Our gas pressure regulator is held on its panel by two M4 screws at each end, tightened from above. The port block there has a ledge 17.4 mm above the panel, kept low so that the block's own bolts can be reached over it. We need the piece that goes on the ledge after those bolts and carries the panel screw heads 25.4 mm above the panel.

Datum: the gas port's axis on the ledge, x across, y towards the regulator's middle.

- Panel screws: x ±10.9, y 0, heads 7 mm, up to 3 kN each.
- Tapped M3 holes in the ledge: x ±4.6, y 0, thread 4 mm deep, for M3 × 6 socket screws with heads 5.5 × 3 mm.
- Helium test hole, 1.8 mm: x 2.7, y −4.4. It must stay open to the top.
- Ledge: from a wall at y 5 to the end at y −6.5.
- Panel position: 28.6 mm wide.

It touches no process gas. Both ends use the same piece, 3,000 a year.

The piece fills the step from 17.4 to 25.4 mm, so it is a plain block 8 mm thick, milled from 304 and passivated. It stays outside the gas, so it needs no better grade.

At 28.5 mm wide it keeps within the panel position. Its 11.2 mm length leaves 0.1 mm at the wall and 0.2 mm at the end of the ledge.

The M3 heads sit in 6 mm counterbores, 5.2 mm deep. That puts them 2.2 mm below the top, which matters because the M4 heads overlap the counterbores by 0.2 mm. The 2.8 mm left under the M3 heads gives their screws 3.2 mm of thread.

The M4 holes are 4.5 mm. Between hole, side and counterbore, each panel screw head keeps about 18 mm² of flat: 3,000 N / 18 mm² is about 165 MPa, below the roughly 205 MPa at which 304 yields. A 1.8 mm hole continues the helium path. The edges round the top and the underside are broken by 0.2 mm.

CAD program (build123d, mm):

```python
"""Spacer. Its y runs from the port block's inner end, so the gas port's axis is at y -22.5; z runs up from the ledge."""

from build123d import *

LENGTH = 105
WIDTH = 28.5
PORT_PITCH = 92
MOUNT_PITCH, M4_CLEAR = 21.8, 4.5
BLOCK_L = 29
LEDGE_L = 11.5
EDGE = 0.2
BODY_L = LENGTH - 2 * BLOCK_L
PORT_Y, RISER_Y = (BODY_L - PORT_PITCH) / 2, LEDGE_L - BLOCK_L
MOUNTS = [(s * MOUNT_PITCH / 2, PORT_Y) for s in (-1, 1)]
SPACER_L, SPACER_T, SPACER_BORE, SPACER_PITCH = 11.2, 8, 6, 9.2
SPACER_Y = RISER_Y - 0.1 - SPACER_L / 2
SPACER_SCREWS = [(s * SPACER_PITCH / 2, PORT_Y) for s in (-1, 1)]
SPACER_GRIP, M3_CLEAR = 2.8, 3.4
LEAK_PORT, LEAK_D = (2.7, 2.1 - BLOCK_L), 1.8
STANDING = (Align.CENTER, Align.CENTER, Align.MIN)

with BuildPart() as spacer:
    with Locations((0, SPACER_Y)):
        Box(WIDTH, SPACER_L, SPACER_T, align=STANDING)
    chamfer(spacer.edges().group_by(Axis.Z)[0], EDGE)
    with Locations(*MOUNTS):
        Hole(M4_CLEAR / 2)
    with Locations(LEAK_PORT):
        Hole(LEAK_D / 2)
    with Locations(*[(x, y, SPACER_T) for x, y in SPACER_SCREWS]):
        CounterBoreHole(M3_CLEAR / 2, SPACER_BORE / 2, SPACER_T - SPACER_GRIP)
    chamfer(spacer.edges().group_by(Axis.Z)[-1], EDGE)

result = spacer.part
```
